When a door is forced shut, a 3 mm steel ball in the closer's steel piston must lift and let oil through, starting at 60 bar and fully open at 70. The part wanted, 200,000 a year, is the ball's seat, at the mouth of a 5 mm hole, 4 mm deep, that narrows to a 3.6 mm pocket; a spring 3.3 mm across presses the ball outwards onto the seat with 10.7 N, its near end 2.3 mm inside the mouth. There is 1.7 mm of free room in front of the mouth, and the piston's face round it is flat and clear to 7.8 mm across; the oil pushes inwards, and the seat must never work loose.

The spring's force and the opening pressure settle the hole: 10.7 N / 6 MPa is 1.78 mm², or 1.5 mm in diameter. Round it I make a small cup, turned and drilled from brass C360 bar in one chucking, so that seat and outside run true.

The cup is 5.06 mm across for a press fit in the 5 mm hole, with a short taper at its end to start it. It is 3 mm long, so it doesn't bottom in the 4 mm hole. Its 3.6 mm inside continues the pocket and leaves room for both ball and spring.

A flange 6 mm across and 1 mm thick rests on the piston's face. Oil at 70 bar presses it on with about 185 N, or 125 N if it creeps under the flange, so the pressure that opens the valve also holds the seat in. Without pressure the spring pushes the seat outwards with 10.7 N, and the press fit alone holds it. It fits the 1.7 mm in front.

The part in CadQuery (millimetres):

```python
"""Relief seat. A cup, with its seat and the underside of its flange at z = 0. The oil presses the flange onto the piston's nose."""

import cadquery as cq

RELIEF_POCKET_D = 3.6
RELIEF_SEAT_D = 1.5
CUP_D = 5
CUP_TIGHT = 0.06
CUP_L = 3
CUP_LEAD = 0.2
CUP_FLANGE_D = 6
CUP_FLANGE = 1

outer, inner, seat = (CUP_D + CUP_TIGHT) / 2, RELIEF_POCKET_D / 2, RELIEF_SEAT_D / 2

# Half the section of a round piece, as (radius, height).
result = (
    cq.Workplane("XZ")
    .polyline([
        (seat, -CUP_FLANGE),
        (CUP_FLANGE_D / 2, -CUP_FLANGE),
        (CUP_FLANGE_D / 2, 0),
        (outer, 0),
        (outer, CUP_L - 2 * CUP_LEAD),
        (outer - CUP_LEAD, CUP_L),
        (inner, CUP_L),
        (inner, 0),
        (seat, 0),
    ])
    .close()
    .revolve(360, (0, 0, 0), (0, 1, 0))
)
```
